Upper body of an SFP cage, guiding the module; 1,000,000 yearly, no welding. x from the rear face, y from the middle, z from 3.1 under the board.

Bore: 14.0 by 8.95 for a module of 13.55 by 8.55, floor at z 3.55, mouth at x 48.7. Vents 3 at most.

Board holes, 0.85: y -7.125, x 5, 7.5, 10, 14.7, 17.5, 27.5, 37.5; y 7.125, x 2.5, 5, 10, 12.5, 14.7, 22.5, 32.5; x 0.4, y 0, ±4.8.

Floor: x 15.4 to 42.35, pulls forward 90 N; flaps from y ±7.28, windows 2.3 by 1.6 at z 5.55, x 18.1, 27.6, 40.7; latch 5.0 wide to the mouth; folds 0.6 inside, slotted for the legs at y -7.125 over x 16.3 to 18.7, 26.3 to 28.7, 36.3 to 38.7, and at y 7.125 over x 18.7 to 23.9, 31.1 to 33.9.

Contact strips, 0.05 thick, holes 0.6 at x 47.6: top 13.3 wide, y 0, ±5.7; sides 8.0 wide, z 8.025 ±3.2; below 3.0 wide, y ±4, ±5.7; each with a lip over the sheet's edge at the mouth.

Ejector spring, 0.25 thick: back at x 0.53, holes 1.1 at y 0, z 4.55, 6.05; 21 N.

A million folded boxes a year with solder legs point to a progressive die and 0.25 nickel silver strip, nickel plated and tinned on the legs. The legs are 0.6 wide, 0.65 across the diagonal, and enter the 0.85 holes freely.

The floor's 90 N needs a stop. Over the last 6.3 before the mouth the walls fold inwards into two sills, 0.03 ahead of the floor's edge and 6.0 apart for the latch. Six clasps, 2.2 wide and lanced out at 17 degrees, catch the windows.

Without welding, the springs are staked. Pegs of 0.55 are half-sheared from the sheet for the thin strips, and two eyelets of 1.05 hold the ejector. Its push lands on an inner panel folded from one wall. An outer panel from the roof lies 0.03 behind, and two hems hook it to the inner ones.

Twelve vents of 2.0 open the roof, and a tab on each wall guides the module's tail.

CAD program (CadQuery, mm):

```python
"""Shell."""

from math import copysign, cos, radians, sin, tan
import cadquery as cq

LENGTH, BORE_W, BORE_H = 48.7, 14.0, 8.95
T, FLOOR_T = 0.25, 0.3                    # strip of the shell, and spring-temper strip of the floor
SHELL_R = 0.25
SLIT, CORNER = 0.3, 0.15                  # slits, and corners of the cut-outs
LAP, PLAY = 0.03, 0.05                    # between lapped layers, and in notches and holes
LEG_L, STANDOFF = 3.1, 0.15               # under and over the face of the host board
SKIRT_Z = LEG_L + STANDOFF + FLOOR_T      # lower edge of the walls
SEAT_Z = SKIRT_Z + 0.45                   # the same, where they stand in the floor's folds
ROOF_Z = SKIRT_Z + BORE_H + T / 2         # middle plane of the sheet
MID_Z = SKIRT_Z + BORE_H / 2
WALL_Y = (BORE_W + T) / 2
REAR_X = T / 2 + T + LAP
HOOD_X, SKIRT_X = 1.2, 1.7                # rear ends of the roof's folds and of the skirts
VENT_D, VENT_PITCH, VENT_ROW, VENT_FIRST, VENTS = 2.0, 9.0, 3.95, 11.8, 4
FLOOR_X = 15.4
FLAP_END = 42.35
WINDOW_H = 1.6
WINDOW_R = 0.4
WINDOW_Z = 5.55
WINDOWS_X = (18.1, 27.6, 40.7)
CLASP_W, CLASP_L, CLASP_ANGLE = 2.2, 1.3, 17
SILL_X, SILL_Z = FLAP_END + LAP, SKIRT_Z - T / 2
LEG_W, LEG_R, SHOULDER_W, HEEL_W, SHOULDER_H = 0.6, 0.25, 1.7, 1.2, 1.2
SIDE_LEGS = {-1: (4.6, 7.1, 9.6, 14.3, 17.1, 27.1, 37.1),
             1: (2.1, 4.6, 9.6, 12.1, 14.3, 22.1, 32.1)}
REAR_LEGS = (-4.8, 0, 4.8)
OUTER_W, OUTER_Z, INNER_TOP = 13.4, 4.4, 9.3
EAR_Z, EAR_H, EAR_L = 10.7, 2.0, 2.0      # the ears close the upper corners
PAD_W, PAD_TOP = 2.4, 12.2                # seat of the kick-out spring
HEM_Y, HEM_Z, HEM_W, HEM_L, HEM_R, HEM_ANGLE = 3.0, 4.2, 1.4, 1.3, 0.2, 185
TAB_X, TAB_Z, TAB_L, TAB_W = 10.15, 6.6, 2.2, 1.3
TAB_ANGLE = 3                             # the tabs stand in only as far as the widest module
KICK_T = 0.25
KICK_Z = 10.1
EYELET_D, EYELET_H, EYELET_HEAD, EYELETS_Z = 1.05, 0.35, 1.3, (-5.55, -4.05)
KICK_X = REAR_X + T / 2
LATCH_W = 5.0
LATCH_GAP = 0.5
FOIL = 0.05
NOTCH = 0.3                               # the lips lie in notches of this depth, clear of the module
PEG_D, PEG_H, PEG_HEAD, PEG_X = 0.55, 0.15, 0.7, 0.8          # half-sheared from the wall, and staked over the band
TOP_W = 13.3
TOP_PEGS = (-5.7, 0, 5.7)
SIDE_W = 8.0
SIDE_PEGS = (-3.2, 3.2)
UNDER_W = 3.0
UNDER_PEGS = (-0.85, 0.85)
UNDER_Y = 4.85
WALLS = {s: cq.Plane.named("XZ", (0, s * WALL_Y, 0)) for s in (-1, 1)}
INNER = cq.Plane.named("YZ", (REAR_X, 0, 0))
KICK_SEAT = cq.Plane.named("YZ", (KICK_X, 0, KICK_Z))
TOP_SEAT = cq.Plane((LENGTH - NOTCH, 0, ROOF_Z + T / 2), (1, 0, 0), (0, 0, 1))
SIDE_SEATS = [cq.Plane((LENGTH - NOTCH, s * (WALL_Y + T / 2), MID_Z), (1, 0, 0), (0, s, 0)) for s in (-1, 1)]
UNDER_SEATS = [cq.Plane((LENGTH - NOTCH, s * UNDER_Y, SKIRT_Z - T), (1, 0, 0), (0, 0, -1)) for s in (-1, 1)]
BANDS = (([TOP_SEAT], TOP_W, TOP_PEGS), (SIDE_SEATS, SIDE_W, SIDE_PEGS), (UNDER_SEATS, UNDER_W, UNDER_PEGS))


def slope(run, angle):
    return run * tan(radians(angle))


def about(middle, width):
    return middle - width / 2, middle + width / 2


def bent_line(points):
    """Lists places and normals along straights through the points, with a tangent arc at each corner.

    Each arc has three places: its start, middle and end.
    """
    points = [cq.Vector(*p) for p in points]
    ways = [(b - a).normalized() for a, b in zip(points, points[1:])]
    normals = [cq.Vector(-way.y, way.x) for way in ways]
    line = [(points[0], normals[0])]
    for corner, come, go in zip(points[1:], normals, normals[1:]):
        middle = (come + go).normalized()
        radius = copysign(SHELL_R + T / 2, come.cross(go).z)
        centre = corner + middle * (radius / come.dot(middle))
        line += [(centre - normal * radius, normal) for normal in (come, middle, go)]
    return line + [(points[-1], normals[-1])]


def strip(plane, width, line):
    """Makes sheet that follows a line of places and normals in the plane and is centred on it."""
    left = [(p + normal * (T / 2)).toTuple()[:2] for p, normal in line]
    right = [(p - normal * (T / 2)).toTuple()[:2] for p, normal in reversed(line)]
    outline = cq.Workplane(plane).workplane(offset=-width / 2).moveTo(*right[-1])
    for side in (left, right):
        outline = outline.lineTo(*side[0])
        for start, middle, end in zip(side[1:-1:3], side[2:-1:3], side[3:-1:3]):
            outline = outline.lineTo(*start).threePointArc(middle, end)
        outline = outline.lineTo(*side[-1])
    return outline.close().extrude(width)


def fold(plane, width, *points, tip=0):
    """Makes sheet that is folded along a line in the plane and centred on it; tip rounds its free end."""
    sheet = strip(plane, width, bent_line(points))
    if tip:
        end = plane.toWorldCoords(points[-1])
        across = sheet.edges().filter(lambda e: abs(e.Length() - T) < 1e-4)
        sheet = across.sort(lambda e: (e.Center() - end).Length)[:2].fillet(tip)
    return sheet


def plate(plane, u, v, corner=CORNER):
    """Makes a rounded rectangle over the spans u and v, centred on the plane."""
    return (
        cq.Workplane(plane)
        .center(sum(u) / 2, sum(v) / 2)
        .box(u[1] - u[0], v[1] - v[0], T)
        .edges(cq.selectors.ParallelDirSelector(plane.zDir))
        .fillet(corner)
    )


def lance(body, at, along, out, length, width, angle, tip=CORNER):
    """Frees a tab on three sides and bends it out of the sheet at its root."""
    root = cq.Plane(at, along, out)
    relief = slope(SHELL_R + T / 2, angle / 2) + CORNER
    tab = fold(cq.Plane(at, along, root.yDir * -1), width, (-relief, 0), (0, 0),
               (length * cos(radians(angle)), length * sin(radians(angle))), tip=tip)
    return body.cut(plate(root, (-relief, length + SLIT), about(0, width + 2 * SLIT))).union(tab)


def leg(plane, u, shoulder):
    """Makes a round-tipped solder leg under a shoulder that stands on the board."""
    heel = plate(plane, about(u, shoulder), (LEG_L, LEG_L + SHOULDER_H))
    return heel.union(plate(plane, about(u, LEG_W), (0, SEAT_Z), LEG_R))


def rivets(body, seat, places, d, height, head_d, grip, staked, bore=0):
    """Raises pegs, or eyelets with a bore, out of the sheet; once staked, what stands over the grip is a head."""
    def pins(start, diameter, length):
        return cq.Workplane(seat).workplane(offset=start).pushPoints(places).circle(diameter / 2).extrude(length)

    body = body.union(pins(0, d, grip if staked else height))
    if staked:
        body = body.union(pins(grip, head_d, (height - grip) * (d**2 - bore**2) / (head_d**2 - bore**2)))
    return body.cut(pins(-T, bore or d, T + height if bore else height))


staked = True

# Vented roof and side walls
shell = fold(cq.Plane.named("YZ", ((HOOD_X + LENGTH) / 2, 0, 0)), LENGTH - HOOD_X,
             (-WALL_Y, SEAT_Z), (-WALL_Y, ROOF_Z), (WALL_Y, ROOF_Z), (WALL_Y, SEAT_Z))
vents = [(LENGTH - VENT_FIRST - i * VENT_PITCH + x, y) for i in range(VENTS)
         for x, y in ((0, 0), (-VENT_PITCH / 2, -VENT_ROW), (-VENT_PITCH / 2, VENT_ROW))]
shell = shell.cut(
    cq.Workplane("XY", origin=(0, 0, ROOF_Z - T)).pushPoints(vents).circle(VENT_D / 2).extrude(2 * T)
)

for s, wall in WALLS.items():
    y = s * WALL_Y
    # Sill that closes the mouth beside the latch and stops the floor under a pull
    shell = shell.union(fold(
        cq.Plane.named("YZ", ((SILL_X + LENGTH) / 2, 0, 0)), LENGTH - SILL_X,
        (y, SEAT_Z), (y, SILL_Z), (s * (LATCH_W / 2 + LATCH_GAP), SILL_Z), tip=CORNER))
    # Skirt behind the flap, and legs
    skirt_end = REAR_X + max(x for x in SIDE_LEGS[s] if x < FLOOR_X) + HEEL_W / 2
    shell = shell.union(plate(wall, (SKIRT_X, skirt_end), (SKIRT_Z, MID_Z)))
    for x in SIDE_LEGS[s]:
        shell = shell.union(leg(wall, REAR_X + x, SHOULDER_W if x > FLOOR_X else HEEL_W))
    # Clasps that catch the upper edges of the floor's windows, and guide tab
    for x in WINDOWS_X:
        shell = lance(shell, (x, y, WINDOW_Z + WINDOW_H / 2 - CLASP_L - LAP), (0, 0, 1), (0, s, 0),
                      CLASP_L, CLASP_W, CLASP_ANGLE, tip=WINDOW_R)
    shell = lance(shell, (TAB_X, y, TAB_Z), (-1, 0, 0), (0, -s, 0), TAB_L, TAB_W, TAB_ANGLE)
    # Inner rear panel and ear
    for z, height, end in (((SKIRT_Z + INNER_TOP) / 2, INNER_TOP - SKIRT_Z, PAD_W / 2 + SLIT * (s > 0)),
                           (EAR_Z, EAR_H, y - s * EAR_L)):
        shell = shell.union(fold(cq.Plane.named("XY", (0, 0, z)), height,
                                 (HOOD_X, y), (REAR_X, y), (REAR_X, end), tip=CORNER))

# Seat of the kick-out spring and rear legs
shell = shell.union(plate(INNER, about(0, PAD_W), (MID_Z, PAD_TOP)))
for y in REAR_LEGS:
    shell = shell.union(leg(INNER, y, HEEL_W))

# Outer rear panel
shell = shell.union(fold(cq.Plane.named("XZ"), OUTER_W,
                         (HOOD_X, ROOF_Z), (T / 2, ROOF_Z), (T / 2, OUTER_Z), tip=CORNER))
normals = [cq.Vector(cos(radians(a)), sin(radians(a))) for a in (0, HEM_ANGLE / 2, HEM_ANGLE)]
curl = [(cq.Vector(HEM_R + T, HEM_Z) - normal * (HEM_R + T / 2), normal) for normal in normals]
curl_end, last = curl[-1]
hem = [(cq.Vector(T / 2, OUTER_Z), normals[0]), *curl,
       (curl_end + cq.Vector(last.y, -last.x) * HEM_L, last)]
for y in (-HEM_Y, HEM_Y):
    shell = shell.cut(plate(INNER, about(y, HEM_W + 2 * PLAY), (0, HEM_Z - PLAY), PLAY))
    shell = shell.union(strip(cq.Plane.named("XZ", (0, y, 0)), HEM_W, hem))

# Notches and pegs for the EMI springs
for seats, width, pegs in BANDS:
    for seat in seats:
        notch = plate(seat, (0, 1), about(0, width + 2 * PLAY), PLAY).translate(seat.zDir * (-T / 2))
        shell = rivets(shell.cut(notch), seat, [(-PEG_X, y) for y in pegs],
                       PEG_D, PEG_H, PEG_HEAD, FOIL, staked)
shell = rivets(shell, KICK_SEAT, [(0, z) for z in EYELETS_Z],
               EYELET_D, EYELET_H, EYELET_HEAD, KICK_T, staked, EYELET_D - T)

result = shell
```
